z runs rearward from the motor's mounting face.

- Rotor shaft of a 200 W servo motor: 1.91 N m peak, 6000 rpm, 245 N radial at z −25, 74 N axial.
- Output: 14 h6 to z −30, key 5 × 5 × 14 centred at z −21.5, M5 thread in the tip. The customer's hub must stop before a fixed plate at z −3.
- Bearings: 15 mm bore, z −1.5 to 9.5, pressed on from the front, inner ring 21.4 across; 10 mm bore, z 46.6 to 54.6, from the rear, inner ring 15.1 across.
- Magnets: ten arcs, 21 mm inside diameter, z 16.2 to 38.2, bonded on. They need steel behind them for the flux.
- Encoder hub: 8 mm bore from z 59, stopped by a 0.5 mm shim whose front face is at z 63, held by one central M3 screw.
- 50,000 a year.

Every diameter falls away from one collar, so the shaft is turned from C45 bar in two set-ups. The seats are then ground between centres, which keeps them true to each other. Both threads therefore sit behind 60° centre holes.

The 23 mm collar locates the magnets. Behind it a solid 20.9 mm core carries their flux and leaves 0.05 mm a side for glue. Shoulders of 18 and 13 mm back the two inner rings without reaching their seals. Narrow undercuts let the rings seat fully.

Between 14 and 15 mm a short ramp, z −4.2 to −3.3, stops the customer's hub clear of the plate.

Bending is worst under the front bearing: 245 × 29 = 7.1 N m on 15 mm, or 21 MPa. The keyway is cut to P9, so the key sits tight when the axis reverses.

CAD program (build123d, mm):

```python
"""Shaft."""

import math
from build123d import *

LEAD_IN = 0.4
FRONT_BEARING, FRONT_BEARING_Z = (15, 35, 11, 21.4, 0.6), -1.5  # 6202
REAR_BEARING, REAR_BEARING_Z = (10, 26, 8, 15.1, 0.3), 46.6  # 6000
SEAT_PRESS = 0.008
SHOULDER_Z = FRONT_BEARING_Z + FRONT_BEARING[2]
SHEETS = 60
SHEET_T = 0.35
STACK, STACK_Z = SHEETS * SHEET_T, 16.7
SHAFT_D, TIP_Z, SEAT_START_Z, SEAT_RAMP, TIP_THREAD = 13.995, -30, -3.3, 0.9, 10
CENTRES = {5: (6.6, 5.3, 2), 3: (4.6, 3.2, 1.8)}
KEY_W = 5
KEY_LONG = 14
KEY_DEPTH = 3
KEY_Z = -21.5
ABUTMENT_D, COLLAR_D, COLLAR_T, NECK_D = 18, 23, 1.5, 13
MAGNET_BORE = 21
MAGNET_LONG = 22
GLUE_PLAY = 0.1
STUB_D, STUB_Z, STUB_END_Z, STUB_THREAD = 7.985, 55.5, 63, 7
KEYWAY_W = KEY_W - 0.025  # P9
UNDERCUT_W, UNDERCUT = 1.1, 0.2  # reliefs at shoulders
MAGNET_Z = STACK_Z + (STACK - MAGNET_LONG) / 2


def tan(degrees):
    return math.tan(math.radians(degrees))


TAP_DRILL = {2: 1.6, 2.5: 2.05, 3: 2.5, 5: 4.2}
PITCH = {2: 0.4, 2.5: 0.45, 3: 0.5, 5: 0.8}


def section(points):
    """Half section of a round piece through corners (r, z), or (r, z, radius) where they are rounded."""
    with BuildSketch(Plane.XZ) as sketch:
        Polygon(*[p[:2] for p in points], align=None)
        for r, z, radius in (p for p in points if len(p) > 2):
            fillet(sketch.vertices().sort_by_distance((r, z))[0], radius)
    return sketch.sketch


def drill_depth(size, thread):
    return thread + 2 * PITCH[size]


def tapped_hole(size, thread, centre=False):
    """A blind thread from z = 0 toward +z, with the tap drill's run-on and point; in a shaft, behind a centre hole."""
    core, deep, mouth = TAP_DRILL[size] / 2, drill_depth(size, thread), [(size / 2, 0)]
    if centre:
        cone, bore, depth = CENTRES[size]
        mouth = [(cone / 2, 0), (bore / 2, (cone - bore) / 2 / tan(30)), (bore / 2, depth), (size / 2, depth + (bore - size) / 2 / tan(59))]
    with BuildPart() as hole:
        revolve(section([(0, 0), *mouth, (size / 2, thread), (core, thread), (core, deep), (0, deep + core / tan(59))]), Axis.Z)
    return hole.part


def tube(outside, bore, length, corner=0.0):
    with BuildPart() as ring:
        with BuildSketch():
            Circle(outside / 2)
            Circle(bore / 2, mode=Mode.SUBTRACT)
        extrude(amount=length)
        if corner:
            chamfer(ring.edges().filter_by(GeomType.CIRCLE), corner)
    return ring.part


FRONT_JOURNAL_R, REAR_JOURNAL_R = (FRONT_BEARING[0] + SEAT_PRESS) / 2, (REAR_BEARING[0] + SEAT_PRESS) / 2
YOKE_R, COLLAR_Z = (MAGNET_BORE - GLUE_PLAY) / 2, MAGNET_Z - COLLAR_T


def shaft_front(stock=0.0):
    """Contour from the tip to the collar; stock is what the ground seats carry before grinding."""
    end, seat = SHAFT_D / 2 + stock, FRONT_JOURNAL_R + stock
    return [(end - 0.5, TIP_Z), (end, TIP_Z + 0.5), (end, SEAT_START_Z - SEAT_RAMP), (seat, SEAT_START_Z), (seat, SHOULDER_Z), (ABUTMENT_D / 2 - 0.3, SHOULDER_Z),
            (ABUTMENT_D / 2, SHOULDER_Z + 0.3), (ABUTMENT_D / 2, COLLAR_Z), (COLLAR_D / 2 - 0.3, COLLAR_Z), (COLLAR_D / 2, COLLAR_Z + 0.3)]


def shaft_rear(stock=0.0):
    """Contour from the encoder's end to the collar."""
    stub, seat, yoke_end = STUB_D / 2 + stock, REAR_JOURNAL_R + stock, MAGNET_Z + MAGNET_LONG
    return [(stub - LEAD_IN, STUB_END_Z), (stub, STUB_END_Z - LEAD_IN), (stub, STUB_Z), (seat - LEAD_IN, STUB_Z), (seat, STUB_Z - LEAD_IN), (seat, REAR_BEARING_Z),
            (NECK_D / 2 - 0.3, REAR_BEARING_Z), (NECK_D / 2, REAR_BEARING_Z - 0.3), (NECK_D / 2, yoke_end), (YOKE_R - LEAD_IN, yoke_end), (YOKE_R, yoke_end - LEAD_IN),
            (YOKE_R, MAGNET_Z), (COLLAR_D / 2, MAGNET_Z)]


UNDERCUTS = [(FRONT_JOURNAL_R, SHOULDER_Z - UNDERCUT_W), (REAR_JOURNAL_R, REAR_BEARING_Z), (STUB_D / 2, STUB_Z)]

with BuildPart() as shaft:
    revolve(section([(0, TIP_Z), *shaft_front(), *shaft_rear()[::-1], (0, STUB_END_Z)]), Axis.Z)
    for radius, z in UNDERCUTS:
        with Locations((0, 0, z)):
            add(tube(2 * radius + 1, 2 * (radius - UNDERCUT), UNDERCUT_W), mode=Mode.SUBTRACT)
    with Locations((0, 0, TIP_Z)):
        add(tapped_hole(5, TIP_THREAD, centre=True), mode=Mode.SUBTRACT)
    with Locations(Location((0, 0, STUB_END_Z), (180, 0, 0))):
        add(tapped_hole(3, STUB_THREAD, centre=True), mode=Mode.SUBTRACT)
    with BuildSketch(Plane.YZ.offset(SHAFT_D / 2 - KEY_DEPTH)):
        with Locations((0, KEY_Z)):
            SlotOverall(KEY_LONG, KEYWAY_W, rotation=90)
    extrude(amount=KEY_W, mode=Mode.SUBTRACT)

result = shaft.part
```
